A geared motor steers a truck's drive wheel through this pinion. It meshes with a ring gear of module 3, 110 teeth, 20° pressure angle and 30 mm face width, at a centre distance of 198 mm; the ring lies 2 mm lower than the seat on the motor's shaft. The motor's shaft is 30 mm in diameter with an 8 mm parallel key, and offers 30 mm between its shoulder and a circlip. Torque at the pinion is 90 N m rated and 180 N m peak, in both directions, with frequent small corrections. The gears run greased behind a sheet guard. 60 a year.

The centre distance fixes the pitch radius: 198 − 165 = 33 mm, which at module 3 means 22 teeth and a 5:1 reduction. That is enough teeth for the 20° profile to escape undercutting.

The teeth are 30 wide, the whole seat between shoulder and circlip. At peak the tooth force is 180 N m / 0.033 m = 5.5 kN. The ring lies 2 lower, so 28 of the width is in mesh; with a form factor of 0.33, root bending is 5,450 / (28 × 3 × 0.33) = 197 MPa. Hardened and tempered 42CrMo4 carries that in both directions and resists wear better than plain carbon steel.

The blank is turned to 72 mm, the 8 mm keyway broached and the teeth hobbed. Each tooth is thinned by 0.25 for backlash, so that small errors in centre distance cannot jam the mesh. The bore is ground after heat treatment, since that moves it. Chamfers of 0.8 at both ends of the bore help the pinion onto its shaft.

CAD program (build123d, mm):

```python
"""Steering pinion."""

import math
from build123d import *

UP = (0, 0, 1)
RIGHT = (1, 0, 0)
FORE = (0, 1, 0)
SIDES = (1, -1)
CLEAR = {3: 3.2, 5: 5.5, 6: 6.6, 8: 9, 10: 11, 12: 13.5, 14: 15.5, 16: 17.5, 20: 22}
STEER_MODULE = 3
STEER_TEETH = 22
GEAR_W = 30
BACKLASH = 0.25
OUTPUT_KEY = 8
OUTPUT_D = 30


def at(x, y, z, way=UP):
    """A place whose z axis points that way."""
    return Location(Plane((x, y, z), FORE if way[0] else RIGHT, way))


def outline(*corners):
    """A face through corners (u, v), or (u, v, radius)."""
    points, ends, edges = [Vector(*c[:2]) for c in corners], [], []
    for i, (p, corner) in enumerate(zip(points, corners)):
        a, b = (points[i - 1] - p).normalized(), (points[(i + 1) % len(points)] - p).normalized()
        r, half = corner[2] if len(corner) > 2 else 0, math.radians(a.get_angle(b) / 2)
        ends.append((p + a * (r / math.tan(half)), p + b * (r / math.tan(half))))
        if r:
            edges.append(Edge.make_three_point_arc(ends[-1][0], p + (a + b).normalized() * (r / math.sin(half) - r), ends[-1][1]))
    edges += [Edge.make_line(a[1], b[0]) for a, b in zip(ends, ends[1:] + ends[:1]) if (a[1] - b[0]).length > 1e-6]
    face = Face(Wire.combine(edges)[0])
    return face if face.normal_at().Z > 0 else -face


def half(*corners):
    """A section (radius, z) to revolve about z."""
    return Plane.XZ * outline(*corners)


def drilled(d, depth, places):
    with Locations(*places):
        Cylinder(d / 2, depth, align=(Align.CENTER, Align.CENTER, Align.MAX), mode=Mode.SUBTRACT)


def teeth(module, count):
    """An involute spur gear's outline, 20 degrees, with the hob's root fillet and a tooth on +x."""
    pitch = module * count / 2
    base, root, start, tip = pitch * math.cos(math.radians(20)), pitch - 1.25 * module, pitch - 0.4 * module, pitch + module
    involute = lambda r: math.tan(a := math.acos(base / r)) - a
    flank = lambda r: (r, (math.pi * module / 2 - BACKLASH) / (2 * pitch) + involute(pitch) - involute(r))
    foot = [(root + h * module, math.pi / count - w * module / (root + h * module)) for h, w in ((0, 0.24), (0.15, 0.422 + 0.65 / count), (0.5, 0.537 + 1.25 / count))]
    edges = []
    for i in range(count):
        spot = lambda p, s: Vector(p[0], 0).rotate(Axis.Z, math.degrees(2 * math.pi * i / count + s * p[1]))
        for s in SIDES:
            edges += [Edge.make_three_point_arc(*(spot(p, s) for p in foot)), Edge.make_line(spot(foot[-1], s), spot(flank(start), s)),
                      Edge.make_three_point_arc(*(spot(flank(r), s) for r in (start, (start + tip) / 2, tip)))]
        edges.append(Edge.make_three_point_arc(spot(flank(tip), -1), spot((tip, 0), 1), spot(flank(tip), 1)))
        edges.append(Edge.make_line(spot(foot[0], 1), spot((root, 2 * math.pi / count - foot[0][1]), 1)))
    return Face(Wire.combine(edges)[0])


def gear_blank(module, count, bore, width=GEAR_W):
    r = module * (count / 2 + 1)
    return [(bore / 2 + 0.8, 0), (r, 0), (r, width), (bore / 2 + 0.8, width), (bore / 2, width - 0.8), (bore / 2, 0.8)]


module = STEER_MODULE
count = STEER_TEETH
bore = OUTPUT_D
bolts = ()
keyway = OUTPUT_KEY
width = GEAR_W

with BuildPart() as gear:
    revolve(half(*gear_blank(module, count, bore, width)), Axis.Z)
    extrude(teeth(module, count), width, UP, mode=Mode.INTERSECT)
    if bolts:
        drilled(CLEAR[10], width, [at(x, y, width) for x, y in bolts])
    if keyway:  # DIN 6885
        Box(bore / 2 + 3.3, keyway, width, align=(Align.MIN, Align.CENTER, Align.MIN), mode=Mode.SUBTRACT)

result = gear.part
```
